Two coils of different phases share every slot of a 12-slot stator, and this piece parts them against 650 V pulses at up to 180 °C; 72,000 a year. Measured from the motor's axis along the slot, the coils leave a parallel lane 1.6 mm wide from 17.7 to 26 mm, the slot liner's floor is at 26.4 mm, and its two lips leave a 2 mm gap toward the rotor at 16.3 mm. The core is 25.5 mm long, the piece goes in from its end after winding and is later potted, and a tray lies 6.1 mm behind the core.

The lane is already there once the coils are wound, so a solid blade can fill it. I mould a T in glass-filled PPS, which stands the heat and is stiff enough to be pushed in lengthwise.

The blade is 8.7 mm high and reaches to 26.15 mm, just short of the liner's floor. At its root it is 1.64 mm thick, 0.04 mm more than the lane, and that light push fit holds it until the resin sets. One degree of draft thins it toward the edge, which also helps it find its way.

The head is 2.7 mm wide and 0.8 mm thick. It can't pass the 2 mm gap between the lips, so it shuts the slot and the piece can't drop onto the rotor. At 36.7 mm long, it stands 5.6 mm out of each end and stays 0.5 mm clear of the tray.

The model, in build123d:

```python
"""Phase separator. A T along x: its blade fills the needle's lane between two phases, and its head shuts the slot behind the liner's lips.

z points away from the motor's axis, which lies 17.45 mm below z = 0, where blade and head meet."""

from build123d import *

SHEETS = 51
SHEET_T = 0.5
STACK_L = SHEETS * SHEET_T
CAP_DRAFT = 1
CHEEK_H = 5.6
NEEDLE_LANE = 1.6  # between the two coils of a slot, for a 1.2 mm needle; copper fills 43% of what is left
SEPARATOR_H = 8.7
SEPARATOR_HEAD = (2.7, 0.8)
SEPARATOR_T = NEEDLE_LANE + 0.04  # a push fit at its root, which holds it until it is potted
SEPARATOR_L = STACK_L + 2 * CHEEK_H

with BuildPart() as separator:
    with BuildSketch():
        SlotOverall(SEPARATOR_L, SEPARATOR_HEAD[0])
    extrude(amount=-SEPARATOR_HEAD[1], taper=CAP_DRAFT)
    with BuildSketch():
        SlotOverall(SEPARATOR_L - SEPARATOR_T, SEPARATOR_T)
    extrude(amount=SEPARATOR_H, taper=CAP_DRAFT)
    fillet(separator.faces().filter_by(Plane.XY).sort_by(Axis.Z)[1].inner_wires()[0].edges(), 0.2)

result = separator.part
```
